- One of the two side pieces that carry a robot's tilting slide. This one holds the first rail.
- Datum: tilt axis; x along the slide, y square above it, mm. Its inner face is 28.5 from the slide's mid-plane, to the left of it as one looks along x with y up (−z in the program).
- Tilt shaft, 8 across, at (0, 0). Its bearing's inner ring, 12 across, ends 25 from the mid-plane. A hub fixed to the shaft sits outside, four M4 on a 16 square, turned by −38 degrees.
- Inside: the rail's backing bar, M4 at (66, 18), (124, 18), (164, 18); a tie rod, M4 at (31, −23); a funnel carrier, M3 at (112, 31) and (178, 31).
- Winch spool's end bearing, 14 across and 5 wide with a 1 mm flange, at (55, −30.5).
- Home magnet, 6 × 3, at (19, −25.5), inside. Cable clip at (78, 27), outside.
- Moment in the slide's plane: 17.5 N m at stall.
- Indoors; one a year.

The neighbours sit on two parallel faces, so this is a flat plate, printed in PETG on its outer face. The layers then lie in the plane of the main moment. It is 6 mm thick with a half-dense core.

The hub's four screws are loaded most, 11.3 mm from the axis. At stall each takes at most 17.5 / (4 × 0.0113) = 387 N, or 387 / (4 × 6) = 16 MPa in its hole, about a third of what PETG bears.

The outline is a tapered polygon about 213 × 83 mm, drawn round the fixing points. On the inside a stepped boss reaches towards the tilt bearing and stops 0.25 mm from its inner ring, so the slide can't wander sideways and the outer ring stays untouched.

The winch bearing sits in a 4.5 mm deep glued pocket and the magnet in one of 3 mm, both open to the inside. A brass insert takes the clip's screw.

CAD program (CadQuery, mm):

```python
"""Near slide bracket."""

import math
import cadquery as cq

CLEAR = {3: 3.4, 4: 4.5}  # clearance holes for M3 and M4
INSERT_D = 3 + 1  # brass heat-set inserts, hole d + 1
SHAFT = 8
GLUE_GAP = 0.2
BEARING_D, BEARING_WIDTH, BEARING_LIP = 14, 5, 1  # flanged bearings, bore 8
TILT_BEARING_LIP, TILT_BEARING_RING = 1.5, 12
MOTOR_SQUARE = 16
POCKET_PLAY = 0.3
MAGNET_THICK = 3
MAGNET_SEAT = 6.2
END_PLAY = 0.5
SLIDE_ANGLE = 38
BRACKET, BRACKET_IN = 6, 28.5
BRACKET_OUTLINE = [(-12, 38), (-21, 0), (-9, -19), (50, -45), (110, -5), (152, 8), (192, 22), (188, 38)]
BRACKET_TIE = (31, -23)
PEDESTAL_HALF = 23.5
BACKING_SCREWS = [(66, 18), (124, 18), (164, 18)]
WINCH = (55, -30.5)
FUNNEL_BAR_UP = 31
FUNNEL_BAR_SCREWS = (112, 178)


def polar(radius, degrees, centre=(0, 0)):
    return centre[0] + radius * math.cos(math.radians(degrees)), centre[1] + radius * math.sin(math.radians(degrees))


BRACKET_HOLES = [polar(MOTOR_SQUARE / math.sqrt(2), a - SLIDE_ANGLE) for a in range(45, 360, 90)]
FUNNEL_SCREWS = [(x, FUNNEL_BAR_UP) for x in FUNNEL_BAR_SCREWS]
BRACKET_CLIP = (78, 27)
TILT_MAGNET = (19, -25.5)


def make_slide_bracket():
    """The near one carries the first rail's backing."""
    boss_height = BRACKET_IN - PEDESTAL_HALF - TILT_BEARING_LIP
    return (
        cq.Workplane("XY", origin=(0, 0, -BRACKET_IN))
        .polyline(BRACKET_OUTLINE).close().extrude(-BRACKET)
        .edges("|Z").fillet(6)
        .pushPoints(BACKING_SCREWS + BRACKET_HOLES + [BRACKET_TIE]).hole(CLEAR[4])
        .pushPoints(FUNNEL_SCREWS).hole(CLEAR[3])
        .pushPoints([BRACKET_CLIP]).hole(INSERT_D)
        .pushPoints([TILT_MAGNET]).hole(MAGNET_SEAT, MAGNET_THICK)
        .pushPoints([WINCH]).hole(BEARING_D + GLUE_GAP, BEARING_WIDTH - BEARING_LIP + 0.5)
        .pushPoints([(0, 0)]).circle(14 / 2).extrude(boss_height - 1)
        .pushPoints([(0, 0)]).circle(TILT_BEARING_RING / 2).extrude(boss_height - END_PLAY / 2)
        .pushPoints([(0, 0)]).circle((SHAFT + POCKET_PLAY) / 2).cutThruAll()
    )


result = make_slide_bracket()
```
